The gripper of a sack lift hangs from an upright air cylinder, and this plate joins the cylinder to the jaws. Measure from its centre, x along the gripper.

The cylinder stands in the middle on four M10 screws, 70 mm square; its foot is 94 mm square. Four pillow blocks carry the jaw shafts at x = ±112 mm. They are centred at y = ±118 mm, with M10 bolts 47.5 mm either side of the shaft. The jaws' necks, 190 mm wide, swing through the plate from x = ±130 mm outward. Two side walls, 280 mm apart inside and 350 mm long, flank it. A mechanic's fingers must reach hose fittings above it near y = ±92 mm, x = 0. At a stall each shaft pulls down with 1.8 kN. 300 a year.

The plate fills the space between the walls, 350 × 280 mm, and is welded to them along both sides. I cut it by laser from 6 mm S355, with every opening made in the same pass.

Each end has a notch 200 mm wide and 75 mm deep, which leaves the necks 5 mm on either side. The strips beside it still carry the pillow blocks, with 12.5 mm of steel between bolt hole and notch.

Two windows, 80 × 50 mm, give access to the fittings. With the cylinder's screw holes they cut the plate's width to 167 mm at x = 35 mm. There the shaft's pull bends it with 1,800 × 0.077 = 139 N m, about 139 MPa even without help from the side walls.

All twelve holes are 11 mm for M10, and the windows' and notches' corners have a 12 mm radius.

The model, in OpenSCAD:

```openscad
// Floor plate.

$fn = 96;

HOIST_TIES = 70;  // SC series
HOOD_L = 350;
HOOD_W = 290;
SIDE_T = 5;
FLOOR_T = 6;
INSIDE_W = HOOD_W - 2 * SIDE_T;
FLOOR_NOTCH = [75, 200];
FLOOR_WINDOW = [80, 50];
FLOOR_WINDOW_Y = 92;
SHAFT_X = 112;
BLOCK_Y = 118;
BLOCK_BOLTS = 95;
SIDES = [-1, 1];

function grid(dx, dy) = [for (sx = SIDES, sy = SIDES) [sx * dx / 2, sy * dy / 2]];

BLOCK_HOLES = [for (p = grid(2 * SHAFT_X, 2 * BLOCK_Y), s = SIDES) p + [s * BLOCK_BOLTS / 2, 0]];

module rounded_rectangle(size, r) {
    offset(r = r)
        square(size - [2 * r, 2 * r], center = true);
}

module floor_plate() {
    linear_extrude(height = FLOOR_T)
        difference() {
            square([HOOD_L, INSIDE_W], center = true);

            // the jaws' necks swing through these
            for (s = SIDES)
                translate([s * HOOD_L / 2, 0])
                    rounded_rectangle([2 * FLOOR_NOTCH[0], FLOOR_NOTCH[1]], 12);

            // a hand reaches the jaw cylinders' fittings through these
            for (s = SIDES)
                translate([0, s * FLOOR_WINDOW_Y])
                    rounded_rectangle(FLOOR_WINDOW, 12);

            for (p = concat(BLOCK_HOLES, grid(HOIST_TIES, HOIST_TIES)))
                translate(p)
                    circle(d = 11);
        }
}

floor_plate();
```
